In an outrunner motor for a spraying drone, this part joins the turning magnet ring to the shaft and propeller. The datum is the underside of the propeller hub, on the axis; depths count down from it.

- Shaft: a 38 mm flange whose face lies at 3.5 mm, with an 11.96 mm pilot above it. Four M4 screws on a 30 mm circle run from the hub into the flange.
- Steel ring that carries the magnets: 88 mm outside, 85 mm bore, upper edge at 6 mm. The magnets inside it begin at 9 mm.
- Standing winding: up to 78 mm across, top at 6 mm. The stator core, 80.8 mm across, begins at 9 mm.
- It carries 4.5 N m at up to 4,000 rpm.
- The motor runs near its continuous rating, so air must be moved through the winding.
- Pesticide spray and rain fall from above and must not drop in.
- 800 a year.

Torque, cooling and a closed top have to share 8 mm of height. The bell is turned from 6061-T6 so that all its fits are coaxial, and its slots are then milled from below.

The 12 mm bore centres it on the shaft's pilot. A 39 mm recess takes the flange and leaves 3.5 mm clamped under the hub. A spigot, 84.94 mm across and 2 mm deep, centres the steel ring and is bonded in it. The torque is 4.5 / 0.0425 = 106 N there, about 0.5 MPa on the bond that the slots leave.

Twelve slots, 11 mm wide, run outward from 23.5 mm radius and open above the ring. The vanes between them throw air out and draw more up through the winding. The slots stop 2.5 mm below the top, so nothing falls in. The floor clears the winding by 1 mm.

The part in CadQuery (millimetres):

```python
"""Rotor bell. Its axis is z, which points up; the underside of the propeller hub is at z = 38."""

import cadquery as cq

CLEAR = {3: 3.4, 4: 4.5, 5: 5.5}
LEAD_IN = 0.5
MOTOR_D = 88
BEARING = (12, 24, 6)
RING_BORE, RING_Z, RING_H = 85, 8, 24
BELL_TOP, BELL_T, BELL_SPIGOT, BELL_RECESS_D, BELL_EDGE = 38, 3.5, 2, 82, 1.5  # the spigot clears the stator by 1 above and 0.6 beside it
BELL_FLOOR, FAN_SLOTS, FAN_W, FAN_FROM, FAN_TOP = 33, 12, 11, 23.5, 35.5  # the vanes between the slots draw air up through the winding
FLANGE_D = 38
HUB_PCD = 30
BELL_RIM = RING_Z + RING_H
BELL_OUTSIDE = [(RING_BORE / 2 - 0.03 - LEAD_IN, BELL_RIM - BELL_SPIGOT), (RING_BORE / 2 - 0.03, BELL_RIM - BELL_SPIGOT + LEAD_IN), (RING_BORE / 2 - 0.03, BELL_RIM), (MOTOR_D / 2, BELL_RIM),
                (MOTOR_D / 2, BELL_TOP - BELL_EDGE), (MOTOR_D / 2 - BELL_EDGE, BELL_TOP)]
BELL_INSIDE = [(BELL_RECESS_D / 2, BELL_RIM - BELL_SPIGOT), (BELL_RECESS_D / 2, BELL_FLOOR), (FLANGE_D / 2 + 0.5, BELL_FLOOR), (FLANGE_D / 2 + 0.5, BELL_TOP - BELL_T),
               (BEARING[0] / 2 + 0.3, BELL_TOP - BELL_T), (BEARING[0] / 2, BELL_TOP - BELL_T + 0.3), (BEARING[0] / 2, BELL_TOP)]


fan_slots = (
    cq.Workplane("XY", origin=(0, 0, FAN_TOP))
    .polarArray(FAN_FROM + MOTOR_D / 4, 0, 360, FAN_SLOTS)
    .slot2D(MOTOR_D / 2, FAN_W)
    .extrude(RING_Z - FAN_TOP)
)

bell = (
    cq.Workplane("XZ")
    .polyline(BELL_OUTSIDE + BELL_INSIDE[::-1])
    .close()
    .revolve(360, (0, 0, 0), (0, 1, 0))
    .cut(fan_slots)
    .faces(">Z")
    .workplane(origin=(0, 0, 0))
    .polarArray(HUB_PCD / 2, 45, 360, 4)
    .hole(CLEAR[4])
)

result = bell
```
